Moving jaw of a machine vise, 1,500 a year. Datum: the seat of its jaw plate at x = 0, the bed's top at z = 0, x toward the handle.

- Bed: a way 69.92 mm wide with lips 11.95 mm deep. Two slide plates, 100 × 22 × 5.8, sit under the jaw at z = -12, x = -2 to 98, with M6 × 16 screws at x = 11 and 85, y = ±42.5.
- Jaw plate: 100 × 32 × 11, from z = 9 to 41, M6 × 12 at y = ±31, z = 25, grip 3 mm.
- Sleeve: on the rear face, x = 150, with M6 × 16 at y = ±26, z = 15, grip 5 mm. It pushes with 7.4 kN.
- Inside: an 18 mm screw at z = 15 back from x = 12, a 28 mm collar just ahead of the rear face, and a fixed nut, 40 wide and 29 high. With the jaw closed the nut lies at x = 86.7 to 116.7. The jaw moves 76 mm and must stop on the nut.

It also keeps chips off the screw.

An inverted channel does three jobs at once: it rides on the bed, houses the nut and roofs the screw. I sand cast it in grey iron with one core for the inside. The channel is open below, so the cutter reaches the ways.

The channel is 70 mm wide, 0.08 more than the way, and 12 deep. That leaves 15 mm of iron on each side for the slide plates' M6 threads. The pocket is 50 mm wide and 32 high, so the nut passes with 3 mm above it. The front wall is 10 mm thick and meets the nut after 76 mm of travel.

The rear wall is 15 mm thick and has an arch 32 mm wide for the collar. The sleeve's push goes into the iron on both sides of it. The top ends at z = 40.5, just below the jaw plate's edge. The sides and roof are sunk about 2 mm between raised rims, and over the ways the core widens to keep the walls even.

The model, in FreeCAD:

```python
"""Sliding jaw."""

import math

import FreeCAD as App
import Part
from FreeCAD import Vector

STOCK = 2.5
DRAFT = 1.2
CAST_R = 4
PLATE_TAP = 10.5
STRIP_TAP = 12
EAR_TAP = 13
WAY_W = 70
WAY_T = 12
JAW_W = 100
JAW_H = 41
PLATE_H = 32
PLATE_HOLES = 62
JAW_L, LEDGE, RIM_W, SUNK = 150, 2, 15, 2.5
PANEL_FRONT_Z, PANEL_REAR_Z, RAMP = 8, 26, 12
POCKET_W, POCKET_H, ROOM_OVER_W, FRONT_WALL, END_WALL, ARCH_W = 50, 32, 74, 10, 15, 32
STRIP_L = 100
STRIP_HOLES = 74
STRIP_Y = 42.5
SCREW_H = 15
EAR_HOLES = 52
LEDGE_Z = JAW_H - PLATE_H
PLATE_Z = JAW_H - PLATE_H / 2
STRIP_X = STRIP_L / 2 - LEDGE


def plane_xz(y):
    """Profile x along X and profile y along Z, at the given Y."""
    return App.Placement(Vector(0, y, 0), App.Rotation(Vector(1, 0, 0), 90))


def plane_yz(x):
    """Profile x along Y and profile y along Z, at the given X."""
    return App.Placement(Vector(x, 0, 0), App.Rotation(Vector(1, 1, 1), 120))


def outline(place, *points, grow=0):
    """A closed outline; a third number rounds that corner. A convex one can grow outwards."""
    corners = [place.multVec(Vector(p[0], p[1], 0)) for p in points]
    count = len(corners)
    bends = []
    for i, corner in enumerate(corners):
        u = (corners[i - 1] - corner).normalize()
        v = (corners[(i + 1) % count] - corner).normalize()
        half = u.getAngle(v) / 2
        inward = (u + v).normalize()
        tip = corner - inward * (grow / math.sin(half))
        if len(points[i]) > 2:
            radius = points[i][2] + grow
            run = radius / math.tan(half)
            middle = tip + inward * (radius / math.sin(half) - radius)
            bends.append([tip + u * run, middle, tip + v * run])
        else:
            bends.append([tip])
    edges = []
    for i, bend in enumerate(bends):
        if len(bend) == 3:
            edges.append(Part.Arc(*bend).toShape())
        edges.append(Part.LineSegment(bend[-1], bends[(i + 1) % count][0]).toShape())
    return Part.Wire(edges)


def drafted(x0, x1, width, z0, z1, dx, dy):
    """A block centred on Y whose top is drawn in by dx and dy on each side."""
    w = width / 2
    block = Part.makeWedge(x0, z0, -w, -w + dy, x0 + dx, x1, z1, w, w - dy, x1 - dx)
    return block.rotated(Vector(0, 0, 0), Vector(1, 0, 0), 90)


def tapped(point, direction, depth, d=6, core=5):
    """A blind thread from the point into the part, drilled 2 deeper."""
    thread = Part.makeCylinder(d / 2, depth, point, direction)
    return thread.fuse(Part.makeCylinder(core / 2, depth + 2, point, direction))


def jaw_form():
    front, rear, sole, top = -LEDGE - STOCK, JAW_L + STOCK, -WAY_T - STOCK, JAW_H - 0.5
    # the sunk panel of a side
    start, end = RIM_W + 2 * SUNK, JAW_L - RIM_W - 2 * SUNK
    floor_y = JAW_W / 2 - 2 * SUNK
    points = [(start - 1, 2 * JAW_H), (start + 1, PANEL_FRONT_Z, 3), (end - 1, PANEL_REAR_Z, 3), (end + 1, 2 * JAW_H)]
    inner = outline(plane_xz(-floor_y), *points)
    outer = outline(plane_xz(-floor_y - 3 * SUNK), *points, grow=3 * SUNK)
    panel = Part.makeLoft([inner, outer], True, True)

    lean = (top - sole) * math.tan(math.radians(DRAFT))
    jaw = drafted(front, rear, JAW_W + 0.5, sole, top, lean, lean)
    jaw = jaw.cut([panel, panel.mirror(Vector(0, 0, 0), Vector(0, 1, 0))])
    sides = [f for f in jaw.Faces if abs(f.CenterOfMass.y) > JAW_W / 2 - 1 and f.Area > JAW_L]
    jaw = jaw.makeFillet(CAST_R, [e for f in sides for e in f.Edges if 0 < e.CenterOfMass.z < top - 1 and RIM_W < e.CenterOfMass.x < JAW_L])

    # the top is sunk between two rims
    sunk = outline(plane_xz(-JAW_W), (RIM_W - 3, 2 * JAW_H), (RIM_W - 3, top + 0.2), (RIM_W + RAMP, top - SUNK), (end, top - SUNK), (end + 2 * SUNK + 1, top + 1), (end, 2 * JAW_H))
    jaw = jaw.cut(Part.Face(sunk).extrude(Vector(0, 2 * JAW_W, 0)))

    # the roof between the panels
    half = JAW_W / 2 - SUNK
    roof = outline(plane_yz(0), (-half - 0.4, 0), (-half + 0.4, top - 2, 2.5), (half - 0.4, top - 2, 2.5), (half + 0.4, 0))
    return jaw.fuse(Part.Face(roof).extrude(Vector(JAW_L, 0, 0))).removeSplitter()


def jaw_core():
    """The room for screw and nut, the arch for the collar and the channel over the bed."""
    sole, half = -WAY_T - STOCK, WAY_W / 2 - STOCK
    height = POCKET_H + STOCK
    lean = height * math.tan(math.radians(DRAFT))
    x0, x1, r = FRONT_WALL, JAW_L - END_WALL, 6
    y = POCKET_W / 2 - r
    pocket = drafted(x0, x1, 2 * y, -STOCK, POCKET_H, lean, 0)
    parts = [drafted(x0 + r, x1 - r, POCKET_W, -STOCK, POCKET_H, 0, lean)]
    for cx, cy, turn in [(x1 - r, y, 0), (x0 + r, y, 90), (x0 + r, -y, 180), (x1 - r, -y, 270)]:
        corner = Part.makeCone(r, r - lean, height, Vector(cx, cy, -STOCK), Vector(0, 0, 1), 90)
        parts.append(corner.rotated(Vector(cx, cy, 0), Vector(0, 0, 1), turn))
    pocket = pocket.multiFuse(parts).removeSplitter()
    pocket = pocket.makeFillet(3, [e for e in pocket.Edges if e.CenterOfMass.z > POCKET_H - 0.1])

    # over the ways it widens, for even walls
    length, depth = JAW_L - 2 * END_WALL - 12, POCKET_H - 8
    room = Part.makeBox(length, ROOM_OVER_W, depth, Vector((JAW_L - length) / 2, -ROOM_OVER_W / 2, POCKET_H - 1 - depth))
    room = room.makeFillet(5, room.Edges)

    arch = outline(plane_yz(JAW_L - 2 * END_WALL), (-ARCH_W / 2 - 1, sole), (-ARCH_W / 2, POCKET_H - 0.5, 15), (ARCH_W / 2, POCKET_H - 0.5, 15), (ARCH_W / 2 + 1, sole))
    arch = Part.Face(arch).extrude(Vector(3 * END_WALL, 0, 0))

    channel = outline(plane_yz(-END_WALL), (-half - 0.3, sole), (-half, -STOCK, 3), (half, -STOCK, 3), (half + 0.3, sole))
    channel = Part.Face(channel).extrude(Vector(JAW_L + 2 * END_WALL, 0, 0))
    return pocket.multiFuse([room, arch, channel]).removeSplitter()


jaw = jaw_form().cut(jaw_core())

# sole, ledge, plate seat and rear face
machined = outline(plane_xz(-JAW_W), (-LEDGE, -WAY_T), (-LEDGE, LEDGE_Z), (0, LEDGE_Z), (0, JAW_H), (JAW_L, JAW_H), (JAW_L, -WAY_T))
jaw = jaw.common(Part.Face(machined).extrude(Vector(0, 2 * JAW_W, 0)))
jaw = jaw.cut(Part.makeBox(3 * JAW_L, WAY_W, WAY_T, Vector(-1.5 * JAW_L, -WAY_W / 2, -WAY_T)))

holes = []
for side in (-1, 1):
    holes.append(tapped(Vector(0, side * PLATE_HOLES / 2, PLATE_Z), Vector(1, 0, 0), PLATE_TAP))
    holes.append(tapped(Vector(JAW_L, side * EAR_HOLES / 2, SCREW_H), Vector(-1, 0, 0), EAR_TAP))
    for x in (STRIP_X - STRIP_HOLES / 2, STRIP_X + STRIP_HOLES / 2):
        holes.append(tapped(Vector(x, side * STRIP_Y, -WAY_T), Vector(0, 0, 1), STRIP_TAP))
jaw = jaw.cut(holes)

result = jaw.removeSplitter()
Part.show(result)
```
